This tube brings cooling water from the foreline side of a diffusion pump to the inlet port at its back.

- Axes: x to the right, y to the rear, z up, from the pump's axis at its foot. Sizes in mm.
- Both ends enter compression elbows for 3/8 inch (9.53) tube. The tube seats 13 from each elbow's centre, and the nuts end 28 from it.
- Elbow at the port: centre (0, 134, 417). Its socket points left and 22.4° upward, with no slope in y.
- Elbow at the supply: centre (-254, 146, 331). Its socket points along (40, -72, 39).
- Keep clear of the inlet flange, radius 139.7 from z = 451 up, and stay below its face at z = 470.
- Keep clear of the foreline flange and the pipe on it, radius 63.5 round x = -254, y = 0, from z = 305 up.
- Water: 1 l/min at 4 bar.
- 300 a year.

The two sockets point along lines that never meet, so one bend cannot join them. Two can, and the tube has no more than that.

The corners of its centre line are at (-124, 134, 468) and (-214, 74, 370). The first is 183 mm from the pump's axis, well outside the inlet flange, and the rounded bend stays just below the inlet face. The second is 84 mm from the foreline's axis, which leaves over 15 mm beside that flange.

Both bends have a 22 mm radius, 2.3 times the tube's diameter. They turn about 72° and 77°. The end straights are 105 and 61 mm long, so the nuts and ferrules sit on round, unbent tube.

The tube is 304, 9.53 mm outside with a 0.9 mm wall. It does not rust in the water and holds its shape between the elbows. At 4 bar the hoop stress is only 0.4 x 7.73 / (2 x 0.9) = 1.7 MPa.

CAD program (FreeCAD, mm):

```python
"""Feed tube. The origin is the centre of the port's elbow, (0, 134, 417) from the pump's foot; the axes point the same way."""

import math

import FreeCAD as App
import Part
from FreeCAD import Vector

UPPER_R = 101
HEX_L = 22
WATER_IN = Vector(0, UPPER_R, 417)
FEED_D, FEED_WALL, FEED_R = 9.53, 0.9, 22  # 3/8 inch tube in compression elbows
ELBOW_SEAT = 13
ELBOW_UP = 11
ELBOW_AT = WATER_IN + Vector(0, HEX_L + ELBOW_UP, 0)
FEED = [ELBOW_AT, Vector(-124, ELBOW_AT.y, 468), Vector(-214, 74, 370), Vector(-254, 146, 331)]


def feed_line():
    ends = [a + (b - a).normalize() * ELBOW_SEAT for a, b in (FEED[:2], FEED[:1:-1])]
    points = [p - ELBOW_AT for p in (ends[0], *FEED[1:3], ends[1])]
    edges = []
    start = points[0]
    for before, corner, after in zip(points, points[1:], points[2:]):
        u = (corner - before).normalize()
        v = (after - corner).normalize()
        half = u.getAngle(v) / 2
        setback = FEED_R * math.tan(half)
        a = corner - u * setback
        b = corner + v * setback
        middle = corner + (v - u).normalize() * (FEED_R / math.cos(half) - FEED_R)
        edges.append(Part.LineSegment(start, a).toShape())
        edges.append(Part.Arc(a, middle, b).toShape())
        start = b
    edges.append(Part.LineSegment(start, points[-1]).toShape())
    return Part.Wire(edges)


def sweep_circle(path, r):
    start = (FEED[1] - FEED[0]).normalize()
    profile = Part.Wire([Part.Circle(start * ELBOW_SEAT, start, r).toShape()])
    return path.makePipeShell([profile], True, False)


path = feed_line()
d = FEED_D
wall = FEED_WALL

result = sweep_circle(path, d / 2).cut(sweep_circle(path, d / 2 - wall))
Part.show(result)
```
